A rolling steel frame has a long front tube that butts against a side sill at each end. This part stays on the sill and locates the tube.

- The tube is 65 mm square outside and 60 inside, with inner corners of 3.5 mm radius. It slides over the part until it meets the sill.
- Distances run from the sill's face, heights from the tube's axis. M8 bolts in 12 mm sleeves cross the tube horizontally at axis height: at 21.5 and 93.5 mm at the left end, at 45.5 mm at the right. One part must suit both ends.
- A castor is fixed under the tube at 62.5 mm. Its stem and nut rise inside to 20.5 mm below the axis.
- The castor presses up with as much as 1.9 kN.
- The sill is mild steel and is painted after joining.
- 24 a year.

The part is a short beam inside the tube, and the castor's stem takes away the space at the bottom. A channel that opens downward suits both. It is laser cut from 4 mm S235, folded, and welded to the sill.

It is 58.4 mm wide, which leaves 0.8 mm to the tube on each side and above. The 8 mm outer bends clear the tube's corners. The legs end 18 mm below the axis, 2.5 mm above the castor's stem.

At the sill the moment is 1.9 kN × 62.5 mm = 119 N m. The channel's section modulus is about 4,200 mm³, so the stress is 28 MPa.

All three bolt positions are in every piece, so left and right are the same. The holes are 13 mm, to pass the sleeves, and are drilled after folding so that both legs line up. The length of 110 mm leaves 10 mm of metal beyond the last hole.

CAD program (build123d, mm):

```python
"""Cleat. Welded to the sill on its inside, so that the bottom tube butts on the sill."""

from build123d import *

TUBE = 65
TUBE_WALL = 2.5
HALF = TUBE / 2
POST_X = 1230
SPAN = POST_X - HALF
BRACKET_T = 4
TUBE_BOLTS = (-1176, -1104, 1152)
CLEAT_LENGTH = 110
CLEAT_PLAY = 0.8
CLEAT_HOLE = 13
RIGHT, LEFT, BACK, FRONT, UP, DOWN = (Vector(v) for v in ((1, 0, 0), (-1, 0, 0), (0, 1, 0), (0, -1, 0), (0, 0, 1), (0, 0, -1)))
CUT = Mode.SUBTRACT


def side(x):
    """A sketch plane in y and z; it extrudes toward the right."""
    return Plane.YZ.offset(x)


def bosses(points, along, d, length, mode=Mode.ADD):
    with Locations(*[Plane(p, z_dir=along) for p in points]):
        Cylinder(d / 2, length, align=(Align.CENTER, Align.CENTER, Align.MIN), mode=mode)


def holes(points, along, d, depth):
    bosses(points, along, d, depth, CUT)


def shaped(corners):
    """An outline through corners (u, v) or (u, v, radius)."""
    points = [c[:2] for c in corners]
    clockwise = sum(a[0] * b[1] - b[0] * a[1] for a, b in zip(points, points[1:] + points[:1])) < 0
    with BuildSketch(mode=Mode.PRIVATE) as outline:
        Polygon(*(points[::-1] if clockwise else points), align=None)
        for u, v, *radius in corners:
            if radius:
                fillet(outline.vertices().sort_by_distance((u, v, 0))[0], radius[0])
    return outline.sketch


def folded(points, t):
    """The section of a sheet with square bends of inside radius t; points run along one face, with the metal on their left."""
    ways = [(Vector(b) - Vector(a)).normalized() for a, b in zip(points, points[1:])]
    near, far = [], []
    for point, a, b in zip(points, [None, *ways], [*ways, None]):
        across = Vector(point) + sum((Vector(-w.Y, w.X) * t for w in (a, b) if w is not None), Vector())
        radii = ((), ()) if a is None or b is None else ((2 * t,), (t,)) if a.cross(b).Z > 0 else ((t,), (2 * t,))
        near.append((*point, *radii[0]))
        far.append((across.X, across.Y, *radii[1]))
    return shaped(near + far[::-1])


half = HALF - TUBE_WALL - CLEAT_PLAY
with BuildPart() as part:
    with BuildSketch(side(0)):
        add(folded([(half, -18), (half, half), (-half, half), (-half, -18)], BRACKET_T))
    extrude(amount=CLEAT_LENGTH)
    holes([(SPAN - abs(x), -HALF, 0) for x in TUBE_BOLTS], BACK, CLEAT_HOLE, TUBE)

result = part.part
```
